In the nose of a robot's wrist, a bevel gear's shaft turns in two 6005 bearings (25 x 47 x 12). Both sit in one Ø47 bore, between a shoulder and a circlip, with 8 mm between them.

On the shaft, a Ø30 collar already keeps the inner rings apart. The outer rings have nothing between them and could wander along the bore. Please fill that need. The piece stands still while the collar turns inside it. Gear thrust goes to the shoulder or the circlip, so expect less than 0.3 kN here. There is grease all round. Yearly need: 400.

Only the outer rings may be touched, so the answer is a thin ring that follows the housing bore. It is turned from C45 and parted off at 8 mm, the width of the shaft's collar, so that inner and outer rings keep the same spacing.

The outside is Ø46.92. That drops into the Ø47 bore without force but stays close to centre. The bore is Ø41, which leaves 5.5 mm round the turning collar and keeps the ring on the outer part of the bearings.

All edges have 0.3 mm chamfers, so it slides in without catching. The end faces still offer about 326 mm². At 0.3 kN that is under 1 MPa: handling and accurate length matter here, not strength.

The part in build123d (millimetres):

```python
"""Mitre spacer. z runs along the shaft toward the circlip, from the apex of the bevel gear; the ring lies from 51 to 59."""

import math
from collections import namedtuple
from build123d import *

PLAY = 0.04  # the ring's outside is twice this smaller than the housing bore
DRILL_POINT = 140


def corners(points):
    """For each corner (x, y, radius) of a polygon: where its round begins, its middle and its end."""
    spots, out = [Vector(*p[:2]) for p in points], []
    for k, (here, point) in enumerate(zip(spots, points)):
        radius = point[2] if len(point) > 2 else 0
        back, on = (spots[k - 1] - here).normalized(), (spots[(k + 1) % len(spots)] - here).normalized()
        half = math.acos(max(-1, min(1, back.dot(on)))) / 2
        run = radius / math.tan(half)
        middle = here + (back + on).normalized() * (radius / math.sin(half) - radius) if radius else None
        out.append((here + back * run, middle, here + on * run))
    return out


def outline(points):
    """A sketch through corners (x, y) or (x, y, radius)."""
    rounds, edges = corners(points), []
    for (start, middle, end), (following, _, _) in zip(rounds, rounds[1:] + rounds[:1]):
        if middle is not None:
            edges.append(Edge.make_three_point_arc(start, middle, end))
        if (following - end).length > 1e-6:
            edges.append(Edge.make_line(end, following))
    return Face(Wire(edges))


def turn(profile, at=Pos(), mode=Mode.ADD, arc=360):
    """Revolves corners (radius, height) or (radius, height, round) about the z of a place."""
    return revolve(at * Rot(90, 0, 0) * outline(profile), Axis(at.position, Plane(at).z_dir), arc, mode=mode)


Holes = namedtuple("Holes", "places drill depth thread thread_depth sink sink_depth fine reamed point", defaults=(0, 0, 0, 0, 0, False, DRILL_POINT))
Slots = namedtuple("Slots", "places outline size depth")


def drill(*groups):
    """Cuts groups of holes, each with its counterbore, thread and drill point, and groups of slots."""
    tools = [place * Solid.extrude(outline(h.outline), (0, 0, -h.depth)) for h in groups if isinstance(h, Slots) for place in h.places]
    for h in (h for h in groups if isinstance(h, Holes)):
        steps = [(d / 2, z) for d, z in ((h.sink, h.sink_depth), (h.thread, h.thread_depth), (h.drill, h.depth)) if d]
        profile, top = [(0, 0)], 0
        for r, z in steps:
            profile += [(r, -top), (r, -z)]
            top = z
        profile.append((0, -top - h.drill / 2 / math.tan(math.radians(h.point / 2))))
        tool = Solid.revolve(Rot(90, 0, 0) * outline(profile), 360, Axis.Z)
        tools += [place * tool for place in h.places]
    add(tools, mode=Mode.SUBTRACT)


MITRE_BEARING = (25, 47, 12)
MITRE_BEARINGS_AT = (39, 59)
Turned = namedtuple("Turned", "outside bore")


def steps(*sections, ends=0.5):
    """Corners of cylinders (diameter, from, to) in a row, with a chamfer at both ends (negative in a bore)."""
    points = [(d, z) for d, low, high in sections for z in (low, high)]
    (d0, z0), (d1, z1) = points[0], points[-1]
    return [(d0 - 2 * ends, z0), (d0, z0 + abs(ends)), *points[1:-1], (d1, z1 - abs(ends)), (d1 - 2 * ends, z1)] if ends else points


def revolved(shape):
    bore = shape.bore or [(0, shape.outside[0][1]), (0, shape.outside[-1][1])]
    return turn([(d / 2, z) for d, z in shape.outside + bore[::-1]])


MITRE_COLLAR = (MITRE_BEARINGS_AT[0] + MITRE_BEARING[2], MITRE_BEARINGS_AT[1])
MITRE_SPACER = Turned(steps((MITRE_BEARING[1] - 2 * PLAY, *MITRE_COLLAR), ends=0.3), steps((41, *MITRE_COLLAR), ends=-0.3))  # between the outer rings


def turned_piece(shape, *holes):
    with BuildPart() as piece:
        revolved(shape)
        if holes:
            drill(*holes)
    return piece.part


result = turned_piece(MITRE_SPACER)
```
